One shaft across a three-pole circuit breaker closes and opens all poles together. The mechanism drives it at the middle pole. Positions are from the breaker's middle.

- It carries 4 mm levers with 25.1 mm bores, 5.3 to 9.3 mm either side of -160, 0 and 160, and a 10 mm lever at 35 to 45. All must turn as one with it.
- It runs in two bushes, from 239 mm outward on each side. Their bores are 20 mm before they are pressed in, and close in a little then.
- It passes two frames at 26 to 30 mm each side, in slots 26.2 mm wide, open to the rear, with ends round its axis.
- With the poles closed, each outer pole takes about 28 N m from the middle, and each bush carries about 1.3 kN.
- It swings 45 degrees in 60 ms, 10,000 times.
- Yearly need: 600.

The outer poles must not lag behind the middle one, so the shaft needs stiffness more than strength. A 25 mm bar twists less than 0.1 degree under 28 N m over the 141 mm between two poles' levers. In bending, 1.3 kN at 84 mm from the bush gives 71 MPa (1534 mm³).

I use bright S355 bar, 498 mm long, and leave its surface as it is. The levers slide on from the ends and are welded, which this steel allows. Only the two journals are turned.

The journals are 19.88 mm, which leaves room for the bushes to close in. Their shoulders stand 0.2 mm from the bushes at each end and so locate the shaft sideways. The shaft is zinc plated with its levers on.

By estimate the closed poles bow the shaft about 0.7 mm forward. Slots of 26.2 mm leave 0.6, so in them it rubs on the frames by about 0.1 mm. I have asked the frames' designer to widen them to 28 mm, with their ends still round the shaft's axis. That leaves 1.5 mm, or about 0.8 with the poles closed, and the shaft keeps its full 25 mm there. Whether it then stays clear has to be tested.

The part in FreeCAD (millimetres):

```python
"""Main shaft. Its journals allow for the bushes closing in as they are pressed."""

import FreeCAD as App
import Part
from FreeCAD import Vector

PLAY = 0.06
END_PLAY = 0.2
SIDE_IN = 245
SIDE_T = 4
SIDE_OUT = SIDE_IN + SIDE_T
MAIN_D = 25
JOURNAL_D = 20


def turned(start, *steps, lead=0.4):
    """A round piece along z from start, in steps (diameter, up to z), with a lead-in at both ends."""
    points, z = [], start
    for diameter, to in steps:
        points += [(diameter / 2, z), (diameter / 2, to)]
        z = to
    if lead:
        first, last = points[0][0], points[-1][0]
        points = [(first - lead, start), (first, start + lead), *points[1:-1], (last, z - lead), (last - lead, z)]
    corners = [(0, start), *points, (0, z), (0, start)]
    profile = Part.Face(Part.makePolygon([Vector(x, 0, height) for x, height in corners]))
    return profile.revolve(Vector(0, 0, 0), Vector(0, 0, 1), 360)


shoulder = SIDE_OUT - 10 - END_PLAY

result = turned(-SIDE_OUT, (JOURNAL_D - 2 * PLAY, -shoulder), (MAIN_D, shoulder), (JOURNAL_D - 2 * PLAY, SIDE_OUT), lead=1)
Part.show(result)
```
